This rail closes the foot of the front or rear frame of a wheeled dog kennel 1,100 mm wide, between two corner posts of 20 mm square tube, and two castors are screwed up against it through flat 3 mm pads. Measured from its middle, M8 castor screws lie on its centre line at 466 mm, each inside a 12 mm sleeve that must stand on the lower wall, and at 540 mm, each entering from below a rivet nut with an 11 mm body, 14 mm long once set, whose 12.2 mm rim must lie flush. The screws are tightened to 12 N m, a castor carries up to 700 N, the wires of a tray rack rest on top, and urine and disinfectant reach the rail; 4,000 are needed a year.

The posts stand almost over the castors, so the rail bends little, and 20 mm square S235 tube with a 1 mm wall matches the posts. It is sawn to 1,100 mm and mitred at both ends, which leaves no open tube end for urine to enter.

The screws decide the holes. At 12 N m an M8 pulls about 12,000/(0.2 x 8) = 7.5 kN, too much to close across a hollow tube. At 466 mm the top wall therefore has a 12.5 mm hole that lets the sleeve in, and the lower wall only a 9 mm hole, so the sleeve stands on it and carries the clamping force. At 540 mm only the lower wall is drilled, 11.2 mm to leave room for the coating round the nut's 11 mm body, and countersunk to 12.2 mm so that the nut's rim lies flush and the pad bears flat. The rail is powder coated after welding.

CAD program (CadQuery, mm):

```python
"""Bottom rail. The origin is at its middle, x runs along it and +Y is up."""

import cadquery as cq

WIDTH = 1100
TUBE = 20
CORNER = 2
WALL = 1
SIDE_X = (WIDTH - TUBE) / 2
M8_CLEAR = 9
M8_SEAT = 11.2
RIVET_RIM = 0.5
CASTOR_HOLES = (74, 45)
SPACER_HOLE = 12.5


def tube(length, w=TUBE, h=TUBE, wall=WALL):
    bore = (
        cq.Workplane("XY")
        .box(length, w - 2 * wall, h - 2 * wall)
        .edges("|X")
        .fillet(CORNER - wall)
    )
    return cq.Workplane("XY").box(length, w, h).edges("|X").fillet(CORNER).cut(bore)


def mitre(length, w):
    return (
        cq.Workplane("XY")
        .polyline(
            [
                (-length / 2, -w / 2),
                (length / 2, -w / 2),
                (length / 2 - w, w / 2),
                (-length / 2 + w, w / 2),
            ]
        )
        .close()
        .extrude(w, both=True)
    )


EDGE = cq.Workplane("ZX", origin=(0, TUBE / 2, 0))
RIM = cq.Workplane("XZ", origin=(0, -TUBE / 2, 0))
SPACER_X = SIDE_X - CASTOR_HOLES[0]

result = (
    tube(WIDTH)
    .intersect(mitre(WIDTH, TUBE))
    .copyWorkplane(EDGE)
    .pushPoints([(0, -SPACER_X), (0, SPACER_X)])
    .hole(SPACER_HOLE, 2 * WALL)
    .copyWorkplane(EDGE)
    .pushPoints([(0, -SPACER_X), (0, SPACER_X)])
    .hole(M8_CLEAR)
    .copyWorkplane(RIM)
    .pushPoints([(-SIDE_X, 0), (SIDE_X, 0)])
    .cskHole(M8_SEAT, M8_SEAT + 2 * RIVET_RIM, 90, 2 * WALL)
)
```
